Please design the male connector between a prosthetic foot and the leg. Datum: the base of its dome, on the leg's axis.

Above, a receiver sits on a dome 42 mm across, 28 mm spherical radius. Four M8 set screws press on flats undercut by 15 degrees, on a head 16 mm across at the top, 11.5 mm above a 22 mm flat on the dome.

Below, it is held in a moulded plastic column 42 mm across. In our shop, plastic thicker than 6.5 mm gets voids. A 5 mm flange joins the column in front, 15 to 21 mm down. Another, sloping up to the rear at 13 degrees, has its underside 63.7 mm down at the axis and must pass beneath your part at least 4 mm thick.

It carries 181 N m of forward bending at each step, 50 N m of twist, and pull in swing. Sweat reaches it. Keep it light, and use metal from our store. 3,000 a year.

The top is fixed by the receiver; the anchor is mine. I turn both from one bar of titanium grade 2, which resists sweat and weighs little over half as much as steel, then mill the flats.

The anchor goes about 60 mm down, to spread 181 N m over a long lever. Its 30 mm shank leaves 6 mm of plastic round it. A front lug takes up the thick corner at the upper flange. The end tapers to a 21 mm ball with a sloping flat, so the lower flange passes beneath. At the root, 181,000 / 2,520 = 72 MPa. Three 6 mm cross holes fill with plastic and stop twist and pull-out.

The neck is the weak spot: 12 mm square, with 3 mm coves. I estimate 275 MPa there, about where grade 2 yields. It needs Ti-6Al-4V before use, which our store lacks.

The model, in build123d:

```python
"""Pyramid."""

import functools
import math
from build123d import *

HEEL_HEIGHT = 10
BUILD_HEIGHT = 88.3  # from the heel's underside to the base of the dome
DOME_D, DOME_R, DOME_LAND, DOME_FLAT_D = 42, 28, 0.5, 22
HEAD_AF, HEAD_H, HEAD_SLOPE, HEAD_CORNER, HEAD_BREAK, NECK_R = 16, 11.5, 15, 3.2, 0.4, 3
PLINTH_AF, PLINTH_H = 17, 0.6  # the coves run out on a low square step
CENTRE_MOUTH, CENTRE_ANGLE = 9, 60
CENTRE_D, CENTRE_DEPTH, DRILL_POINT = 4, 7, 118
STEM_D, STEM_L, STEM_END_R, STEM_LAND, STEM_ROOT_R, STEM_BLEND_R = 29.5, 63, 10.5, 1, 1.5, 10
BELLY_D, BELLY_ZS = 34.5, (-11, -17, -22)  # the belly as turned: where it starts to swell, is full, and starts to taper
SHANK_D, LUG_R, LUG_Y = 30, 12, -5.5  # it is milled back to leave the column its full wall, but for a lug that cores the root of the column's upper flange
END_T, END_D, END_EDGE_R, END_FLANK = 4, 16.5, 5.5, 30  # a round-edged flat on the ball follows the column's lower flange, which passes under it END_T thick
LOCK_D, LOCK_ZS = 6, (-34, -42, -50)  # solid pins of nylon run through cross holes, and lock it against twist and pull
DOME_Z = HEEL_HEIGHT + BUILD_HEIGHT  # the pyramid has its origin here; the anchor's heights and the next five count from it
STEM_BALL_Z = STEM_END_R - STEM_L
DOME_CENTRE_Z = DOME_LAND - math.sqrt(DOME_R**2 - (DOME_D / 2) ** 2)
FLAT_Z = DOME_CENTRE_Z + math.sqrt(DOME_R**2 - (DOME_FLAT_D / 2) ** 2)
NECK_Z = FLAT_Z + PLINTH_H + NECK_R
HEAD_Z = FLAT_Z + HEAD_H
NECK_ROOT = HEAD_AF / 2 - (HEAD_H - PLINTH_H) * math.tan(math.radians(HEAD_SLOPE))
CONE_H = (CENTRE_MOUTH - CENTRE_D) / 2 / math.tan(math.radians(CENTRE_ANGLE / 2))
POINT_H = CENTRE_D / 2 / math.tan(math.radians(DRILL_POINT / 2))
BELT_Z = 14
PLY_T = 2
PAD_Z = BELT_Z + 2 * PLY_T
TAIL_Y = 45
TAIL_Z = 45
RAMP_Y = -72
RAMP_SLOPE = (TAIL_Z - PAD_Z) / (TAIL_Y - RAMP_Y)
RAMP = Plane((0, RAMP_Y, PAD_Z), z_dir=(0, -RAMP_SLOPE, 1))  # the lower flange passes unbroken under the anchor
END_DROP = RAMP.to_local_coords(Vector(0, 0, DOME_Z + STEM_BALL_Z)).Z - END_T
END_AXIS = Axis(Vector(0, 0, STEM_BALL_Z) - RAMP.z_dir * END_DROP, RAMP.z_dir)  # of the anchor's flat, in the pyramid's own frame


def rounded(corners):
    """A flat outline through (u, v, radius) corners."""
    with BuildSketch() as outline:
        with BuildLine():
            Polyline([corner[:2] for corner in corners], close=True)
        make_face()
        for u, v, radius in corners:
            if radius:
                fillet(outline.vertices().sort_by_distance((u, v, 0))[0], radius)
    face = outline.face()
    return face if face.normal_at().Z > 0 else -face


def tapered_to_ball(corners, ball_r):
    """Half an outline from the dome down through (radius, z, blend) corners, and on a tangent to a ball round the anchor's end."""
    r, z, _ = corners[-1]
    lean = math.atan2(r, z - STEM_BALL_Z) - math.asin(ball_r / math.hypot(r, z - STEM_BALL_Z))
    tip_z, nose_r = STEM_BALL_Z - ball_r, ball_r - STEM_LAND / 2
    return rounded([(0, 0, 0), *corners, (ball_r * math.tan(math.pi / 4 - lean / 2), tip_z, nose_r), (0, tip_z, 0)])


def neck_profile():
    """Two opposite flats of the pyramid, each with its cove."""
    half = [(DOME_D, -STEM_L, 0), (DOME_D, FLAT_Z + PLINTH_H, 0), (NECK_ROOT, FLAT_Z + PLINTH_H, NECK_R), (HEAD_AF / 2, HEAD_Z, 0)]
    return rounded(half + [(-u, z, radius) for u, z, radius in reversed(half)])


def turned_profile():
    """Half the section of the turned blank: anchor and dome."""
    swell = [(d / 2, z, STEM_BLEND_R) for d, z in zip((STEM_D, BELLY_D, BELLY_D), BELLY_ZS)]
    with BuildSketch() as turned:
        with BuildLine():
            Polyline((0, FLAT_Z), (0, 0), (DOME_D / 2, 0), (DOME_D / 2, DOME_LAND))
            RadiusArc((DOME_D / 2, DOME_LAND), (DOME_FLAT_D / 2, FLAT_Z), -DOME_R)
            Line((DOME_FLAT_D / 2, FLAT_Z), (0, FLAT_Z))
        make_face()
        add(tapered_to_ball([(STEM_D / 2, 0, 0), *swell], STEM_END_R))
        fillet(turned.vertices().sort_by_distance((STEM_D / 2, 0, 0))[0], STEM_ROOT_R)
    return turned.face()


def anchor_plan():
    """The anchor seen along its axis: the round shank, drawn out in front to the lug."""
    lean = math.asin((SHANK_D / 2 - LUG_R) / -LUG_Y)
    side = Vector(math.cos(lean), -math.sin(lean))
    shank, lug = side * SHANK_D / 2, Vector(0, LUG_Y) + side * LUG_R
    with BuildSketch() as outline:
        with BuildLine():
            ThreePointArc(shank, (0, SHANK_D / 2), (-shank.X, shank.Y))
            Line((-shank.X, shank.Y), (-lug.X, lug.Y))
            ThreePointArc((-lug.X, lug.Y), (0, LUG_Y - LUG_R), lug)
            Line(lug, shank)
        make_face()
    return outline.face()


@functools.cache
def make_pyramid():
    with BuildPart() as pyramid:
        with BuildSketch(Plane.XZ):
            add(turned_profile())
        revolve()
        # The belly is cut back to the shank at both sides and behind
        with BuildSketch(Plane.XY.offset(-2 * STEM_ROOT_R)):
            Circle(DOME_D / 2)
            add(anchor_plan(), mode=Mode.SUBTRACT)
        extrude(amount=-STEM_L, mode=Mode.SUBTRACT)
        # The sloping flat on the anchor's end
        with BuildSketch(Plane(END_AXIS.position, x_dir=(1, 0, 0), z_dir=Vector(1, 0, 0).cross(END_AXIS.direction))):
            add(rounded([(0, 0, 0), (END_D / 2, 0, END_EDGE_R), (END_D / 2 + DOME_Z * math.tan(math.radians(END_FLANK)), DOME_Z, 0), (0, DOME_Z, 0)]))
        revolve(axis=END_AXIS, mode=Mode.INTERSECT)
        # Head: a square plinth and a rounded square, then the four undercut flats and the centre hole
        with BuildSketch(Plane.XY.offset(FLAT_Z)):
            Rectangle(PLINTH_AF, PLINTH_AF)
            Circle(DOME_FLAT_D / 2, mode=Mode.INTERSECT)
        extrude(amount=NECK_Z - FLAT_Z)
        with BuildSketch(Plane.XY.offset(NECK_Z)):
            RectangleRounded(HEAD_AF, HEAD_AF, HEAD_CORNER)
        extrude(amount=HEAD_Z - NECK_Z)
        chamfer(pyramid.edges().group_by(Axis.Z)[-1], HEAD_BREAK)
        for plane in (Plane.XZ, Plane.YZ):
            with BuildSketch(plane):
                add(neck_profile())
            extrude(amount=DOME_D, both=True, mode=Mode.INTERSECT)
        with BuildSketch(Plane.XZ):
            with Locations((0, HEAD_Z)):
                Polygon((0, 0), (0, -CENTRE_DEPTH - POINT_H), (CENTRE_D / 2, -CENTRE_DEPTH), (CENTRE_D / 2, -CONE_H), (CENTRE_MOUTH / 2, 0), align=None)
        revolve(mode=Mode.SUBTRACT)
        # Cross holes
        with Locations([Plane.YZ.shift_origin((0, 0, z)) for z in LOCK_ZS]):
            Hole(LOCK_D / 2)
    return pyramid.part


result = make_pyramid()
```
